This part closes the top of a gait trainer's front tower and holds the stalk of its display.

- The tower is a welded steel tube, 50 mm fore and aft by 40 across, wall 2. Its bore scatters by some tenths, and a weld bead may run down the middle of either 50 mm wall inside.
- Datum: the tube's top end, on its axis. The front wall has a 3.8 mm hole 10 mm below it, for a 3.5 × 13 tapping screw.
- The stalk is a 14 mm steel tube on the same axis, glued in, with its end 23 mm below the datum. A 4 mm cable leaves it downward.
- Stalk and display weigh about 0.4 kg. The display sits 350 mm above the datum and 140 ahead, and gets pushed by hand. It must not rattle.
- An actuator's end lies 43 mm below the datum.
- 300 a year, indoors.

A plug with a socket, ribs, grooves and a tab would need a costly mould for 300 pieces. Printed in PA12 it comes out whole, and PA12 is tough enough for a self-tapping screw.

The plug goes 26 mm into the tube. It has 0.6 mm of room at the sides and rear and 0.1 at the front. Six crush ribs of 1 mm radius take up the scatter, four on the sides and two at the rear. Ribs that only reach the nominal bore would miss a bore over size: 0.3 mm more would leave the plug 0.3 mm of play across and 0.4 fore and aft, and only the screw would then keep the display from rattling. So the side ribs reach 0.3 mm past the nominal bore and the rear ones 0.5. In a bore 0.3 mm over size they still bite 0.15 mm on each side and 0.1 at the rear, and press the plug forward. The cap is driven in with a mallet, before the stalk is glued. Grooves 8 mm wide pass the weld bead.

The stalk stands in a 14.2 mm bore, 23 mm deep below the rim, on a 3 mm floor with a 10 mm hole for the cable.

The 3 mm lid carries a tab, 24 × 20 × 1.5 mm, down the tower's front. The screw passes tab and wall and bites about 9 mm into the plug, so the head bears on plastic and not on paint.

The part in FreeCAD (millimetres):

```python
"""Tower cap. Its tab lies on the tower's front, under the screw's head. Six crush ribs on the plug take up the scatter of the tube's bore."""

import FreeCAD as App
import Part
from FreeCAD import Vector

X, Z = Vector(1, 0, 0), Vector(0, 0, 1)
SIDES = {-1: "right", 1: "left"}
TAPPING_CORE, TAPPING_CLEAR = 2.8, 3.8  # ISO 7049 ST3.5
TOWER, TOWER_ENDS = (50, 40, 2), (-420, 55)
LINER_SLIT = 8
CAP_TAB = (24, 20, 1.5)
CAP_PLAY, CAP_FRONT_PLAY, CAP_RIB_R, CAP_RIB_LEAD = 0.6, 0.1, 1, 5
CAP_SIDE_BITE, CAP_REAR_BITE = 0.3, 0.5  # how far the ribs reach past the nominal bore
STALK_D = 14
STALK_FOOT = 32


def drill(shape, points, way, d, depth):
    """Holes from the points along way."""
    return shape.cut([Part.makeCylinder(d / 2, depth, p, way) for p in points])


def upright_edges(shape):
    return [e for e in shape.Edges if e.BoundBox.ZLength > 1]


def edges_at(shape, z):
    return [e for e in shape.Edges if abs(e.CenterOfMass.z - z) < 0.01]


(w, h, wall), (tab_w, tab_l, tab_t) = TOWER, CAP_TAB
foot, rib_x, rib_y = STALK_FOOT - TOWER_ENDS[1] - 3, w / 2 - wall - CAP_RIB_R + CAP_REAR_BITE, h / 2 - wall - CAP_RIB_R + CAP_SIDE_BITE
ribs = [(a * w / 4, s * rib_y) for a in SIDES for s in SIDES] + [(-rib_x, s * h / 4) for s in SIDES]

plate = Part.makeBox(w + tab_t, h, 3, Vector(-w / 2, -h / 2, 0))
plate = plate.makeFillet(2 * wall, upright_edges(plate))
plate = plate.makeFillet(1.5, edges_at(plate, 3))

plug_w, plug_h = w - 2 * wall - CAP_PLAY - CAP_FRONT_PLAY, h - 2 * (wall + CAP_PLAY)
plug = Part.makeBox(plug_w, plug_h, -foot, Vector((CAP_PLAY - CAP_FRONT_PLAY - plug_w) / 2, -plug_h / 2, foot))
plug = plug.makeFillet(wall, upright_edges(plug))
for s in SIDES:  # grooves for the weld bead
    plug = plug.cut(Part.makeBox(LINER_SLIT, 3, -foot, Vector(-LINER_SLIT / 2, s * (h / 2 - wall) - 1.5, foot)))
plug = plug.makeChamfer(1, edges_at(plug, foot))

parts = [plug]
for x, y in ribs:  # crush ribs with their lead-ins
    parts.append(Part.makeCylinder(CAP_RIB_R, -foot - CAP_RIB_LEAD, Vector(x, y, foot + CAP_RIB_LEAD)))
    parts.append(Part.makeCone(CAP_RIB_R / 4, CAP_RIB_R, CAP_RIB_LEAD - 1, Vector(x, y, foot + 1)))

tab = Part.makeBox(tab_t, tab_w, tab_l, Vector(w / 2, -tab_w / 2, -tab_l))
tab = tab.makeFillet(tab_w / 2 - 1, [e for e in edges_at(tab, -tab_l) if e.BoundBox.XLength > 1])
parts.append(tab)

cap = plate.multiFuse(parts).removeSplitter()
cap = drill(cap, [Vector(0, 0, STALK_FOOT - TOWER_ENDS[1])], Z, STALK_D + 0.2, 30)
cap = drill(cap, [Vector(0, 0, 0)], -Z, 10, 30)
cap = drill(cap, [Vector(w / 2, 0, -10)], X, TAPPING_CLEAR, tab_t)
cap = drill(cap, [Vector(w / 2, 0, -10)], -X, TAPPING_CORE, 15)

result = cap.removeSplitter()
Part.show(result)
```
